- Side wall of a small desk robot's wooden box. It carries one gear motor inside and has the driven wheel close outside.
- Heights are from the wall's lower edge, lengths from the front wall's inner face. The rear wall's inner face is at 95.6 mm, and the box is 50.8 mm high.
- Motor shaft: 76.6 mm back, 19 mm up. The gearbox lies flat on the inner face. A peg, 4 mm across and 2 mm high, stands 11 mm ahead of the shaft; two M3 holes, 17.5 mm apart, one above the other, are 20.5 mm ahead.
- Wheel: its tyre runs 7.4 mm from the gearbox's face. Its hub, 11.25 mm across, comes to within 3.4 mm of that face.
- The end walls have notches 15.24 mm high and 3 mm deep, centred 25.4 mm up.
- The floor has three fingers, 15.04 mm wide at 30.48 mm pitch about the middle. They reach 3 mm into this wall, their tops 3 mm up. A lid with the same fingers may close the top.
- Load: 0.078 N m from a stalled wheel. One a year.

Between gearbox and tyre there are 7.4 mm. Plywood of 5 mm leaves 2.4 mm of air and enough depth to sink a screw head. The laser cuts the outline and all holes in one go, straight through; the two screw holes are then sunk from outside with a 90° countersink bit.

The hub has to pass the outer face by 1.6 mm, so the shaft gets a 14 mm hole. A 4.5 mm slot runs forward from it and takes the peg, which makes one keyhole of the two. The motor screws lie 22 mm from the shaft, behind the wheel, so their 3.6 mm holes are countersunk to 7 mm from outside. At stall the two screws share a couple of 78 / 17.5 = 4.5 N each, which is little for plywood.

One finger at each end, 15.04 mm high, enters the end walls with 0.2 mm play. Three notches, 15.24 mm wide and 3 mm deep, take the floor, and three equal ones along the top would take the lid if it were shut.

CAD program (CadQuery, mm):

```python
"""Left panel. x runs to the rear from the wall's middle, 47.8 mm behind the front wall's inner face; y is the height.

The inner face is at z = 0, the outer one at z = PLY. MID_Y, REAR_Y and AXLE_Y count from the front wall's outer face.
"""

import cadquery as cq

INCH = 25.4
BOX_L = 4 * INCH
BOX_H = 2 * INCH
PLY = 5
NOTCH = 3  # shallower than the sheet is thick: each corner shows a step
FINGER = 0.6 * INCH
PLAY = 0.2  # of a finger in its notch
LONG_FINGERS = 3
IN_L = BOX_L - 2 * NOTCH
MID_Y = PLY + IN_L / 2
REAR_Y = PLY + IN_L
AXLE_Y, AXLE_Z = REAR_Y - 19, 19
HUB_HOLE, PEG_SLOT, SCREW_HOLE, SINK_D = 14, 4.5, 3.6, 7  # behind the wheel
MOUNT_X = -20.5
MOUNT_PITCH = 17.5
PEG_X = -11


def finger_places(count):
    """Middles of the fingers along an edge."""
    return [(2 * k - count + 1) * FINGER for k in range(count)]


axle = AXLE_Y - MID_Y
panel = (
    cq.Workplane("XY")
    .moveTo(0, BOX_H / 2)
    .rect(IN_L, BOX_H)
    .extrude(PLY)
    .moveTo(0, BOX_H / 2)
    .rect(BOX_L, FINGER - PLAY)  # a finger into each end panel
    .extrude(PLY)
    .pushPoints([(x, y) for x in finger_places(LONG_FINGERS) for y in (0, BOX_H)])
    .rect(FINGER, 2 * NOTCH)
    .cutBlind(PLY)
    .moveTo(axle, AXLE_Z)
    .circle(HUB_HOLE / 2)
    .cutBlind(PLY)
    .moveTo(axle + PEG_X / 2, AXLE_Z)
    .slot2D(-PEG_X + PEG_SLOT, PEG_SLOT)  # takes the TT gear motor's peg
    .cutBlind(PLY)
    .faces(">Z")
    .workplane(origin=(axle + MOUNT_X, AXLE_Z, PLY))
    .rarray(1, MOUNT_PITCH, 1, 2)
    .cskHole(SCREW_HOLE, SINK_D, 90)  # the TT gear motor's M3 pattern; the heads clear the rim
)

result = panel
```
